Four upward-looking cameras, one per side, watch for overhanging obstacles round a delivery robot. Each needs a housing set into the edge of the robot's deck, so 800 are needed a year.

Datum: middle of the side, z from the deck's top, y inward from a plane that touches the bowed front and rear faces near the deck and lies 1.5 mm outside the straight left and right ones.

- Camera: 50.2 x 13.2 x 9 mm with round ends, bonded in. Its front is centred on y 8.5, z −8.5 and looks 45 degrees up and outward. Its lead leaves at the back.
- Deck: 2 mm sheet, holes for M3 at x ±33, y 22.5. It is cut away in front of the camera as far as y 17, 75 mm wide there and wider toward the face.
- The side cover has a notch that narrows from 105.8 mm at z −2 to 77.6 mm at z −19.8, lower corners R5.5. The cover's top edge is rounded R5.5 too. The housing fills the notch visibly.
- Free depth inside: 27.5 mm.
- People see it and wipe it down.

A small, visible shape with slanted faces, needed 800 times a year, justifies a mould. I use ASA in the finished colour, so there is no painting and wiping does no harm.

The front fills the notch with 0.3 to 0.4 mm of play and has the same rounded lower corners. Its two upper tips end 1.4 mm short of the notch's sides. Square ones would stand 2 to 3 mm proud of the cover's rounded top edge, where a wiping hand would meet them. So their top front edge is rounded R5.5 like the cover's, which leaves them about 1 mm proud at most, on the bowed faces. The inner edge behind it is rounded R3, or the wall there would thin from 2.5 to 1.3 mm. Behind it a scoop slopes back at 45 degrees and carries the camera in a 50.6 x 13.6 mm opening, which leaves 0.2 mm a side for adhesive. A moulded length of 50 mm varies by 0.1 to 0.2 mm either way, so with only 0.05 mm a side some cameras would not go in. The scoop's cheeks flare outward, so they stay out of the camera's view.

The back is hollowed to follow the scoop at a 2.5 mm wall. An even wall keeps sink marks off the visible faces and leaves the camera's lead a free way out. The mould opens vertically, in line with the screw holes. Both faces of the front wall lean back 1 degree toward the top, because an upright one might be scraped as it leaves the mould, and the outer one is visible.

At the top a flange runs under the deck. Two 3.4 mm holes take M3 screws from above into nuts, which hold better than threads in 2.5 mm of plastic.

CAD program (FreeCAD, mm):

```python
"""Camera pod."""

import math
import FreeCAD as App
import Part
from FreeCAD import Vector

WALL = 2.5  # formed and moulded covers
CLEAR = {3: 3.4, 4: 4.5, 5: 5.5, 6: 6.6, 8: 9}
DECK_T = 2
POD_TOP, POD_FOOT, POD_H, POD_DEEP, POD_SLOPE, POD_SCREWS = 52.5, 38.5, 17.5, 27, 17, [(33, 22.5), (-33, 22.5)]
POD_FRONT = 1.5  # at the front wall's foot
DRAFT = 0.0175  # 1 degree
SHELL_EDGE = 5.5  # round of the side cover's top edge
POD_EYE = (50, 13, 9)


def pod_outline(play=0, over=0):
    """The pod seen from outside, about the deck's top."""
    slope = (POD_TOP - POD_FOOT) / POD_H
    half = [(POD_TOP + play + over * slope, over - DECK_T), (POD_FOOT + play, -DECK_T - POD_H - play)]
    return half + [(-x, z) for x, z in half[::-1]]


ROUTER_R = 5


def shell_opening(points, round_at=(), radius=ROUTER_R + 0.5):
    """A face through the points, with the corners in round_at rounded."""
    corners = []
    for k, p in enumerate(points):
        if k not in round_at:
            corners.append((p,))
            continue
        u = (points[k - 1] - p).normalize()
        v = (points[(k + 1) % len(points)] - p).normalize()
        half = u.getAngle(v) / 2
        reach = radius / math.tan(half)
        middle = p + (u + v).normalize() * (radius / math.sin(half) - radius)
        corners.append((p + u * reach, middle, p + v * reach))
    edges = []
    for k, corner in enumerate(corners):
        edges.append(Part.LineSegment(corners[k - 1][-1], corner[0]).toShape())
        if len(corner) == 3:
            edges.append(Part.Arc(*corner).toShape())
    return Part.Face(Part.Wire(edges))


POD_FACE = App.Placement(Vector(0, POD_SLOPE / 2, -POD_SLOPE / 2), App.Rotation(Vector(1, 0, 0), 45))


def pod_facets(wall):
    """The scoop in front of the camera's face and its two cheeks, or the same a wall deeper."""
    flare, deep = (POD_TOP - POD_FOOT + 1) / POD_SLOPE, POD_SLOPE + wall * math.sqrt(2)
    sections = []
    for z in (0, -deep - 5):
        corners = [
            Vector(m * (POD_FOOT - 1.5 + 0.4 * wall + flare * (deep + z - y)), y, z)
            for m, y in ((1, -10), (1, deep + z), (-1, deep + z), (-1, -10))
        ]
        sections.append(Part.makePolygon(corners + corners[:1]))
    return Part.makeLoft(sections, True, True)


def pod_room(wall):
    """All that lies behind the front wall's face and under the flange's top, or the same a wall deeper.
    The face leans back toward the top by its draft, and the edge between them is round."""
    face = lambda z: POD_FRONT + wall + (z + DECK_T + POD_H) * DRAFT
    top = -DECK_T - wall
    points = [Vector(-70, y, z) for y, z in ((face(-40), -40), (face(top), top), (40, top), (40, -40))]
    return shell_opening(points, (1,), SHELL_EDGE - wall).extrude(Vector(140, 0, 0))


def slot(length, width, depth):
    """A slot along x, cut down from the XY plane."""
    r = width / 2
    x = length / 2 - r
    wire = Part.Wire([
        Part.LineSegment(Vector(-x, -r, 0), Vector(x, -r, 0)).toShape(),
        Part.Arc(Vector(x, -r, 0), Vector(x + r, 0, 0), Vector(x, r, 0)).toShape(),
        Part.LineSegment(Vector(x, r, 0), Vector(-x, r, 0)).toShape(),
        Part.Arc(Vector(-x, r, 0), Vector(-x - r, 0, 0), Vector(-x, -r, 0)).toShape(),
    ])
    return Part.Face(wire).extrude(Vector(0, 0, -depth))


def pod_blank():
    outline = [Vector(x, 0, z) for x, z in pod_outline(0, 1)]
    pod = shell_opening(outline, (1, 2)).extrude(Vector(0, POD_DEEP, 0))  # runs past front and top, which are cut next
    pod = pod.common(Part.makeBox(2 * (POD_TOP - 1), POD_DEEP, 2 * POD_H, Vector(1 - POD_TOP, 0, -2 * POD_H)))
    pod = pod.common(pod_room(0))
    pod = pod.cut(pod_facets(0))
    pod = pod.cut(pod_room(WALL).cut(pod_facets(WALL)))
    eye = slot(POD_EYE[0] + 0.6, POD_EYE[1] + 0.6, POD_EYE[2])  # 0.2 a side round the camera, for adhesive
    eye.Placement = POD_FACE
    return pod.cut(eye)


pod = pod_blank()
for x, y in POD_SCREWS:
    pod = pod.cut(Part.makeCylinder(CLEAR[3] / 2, WALL, Vector(x, y, -DECK_T - WALL)))

result = pod
Part.show(result)
```
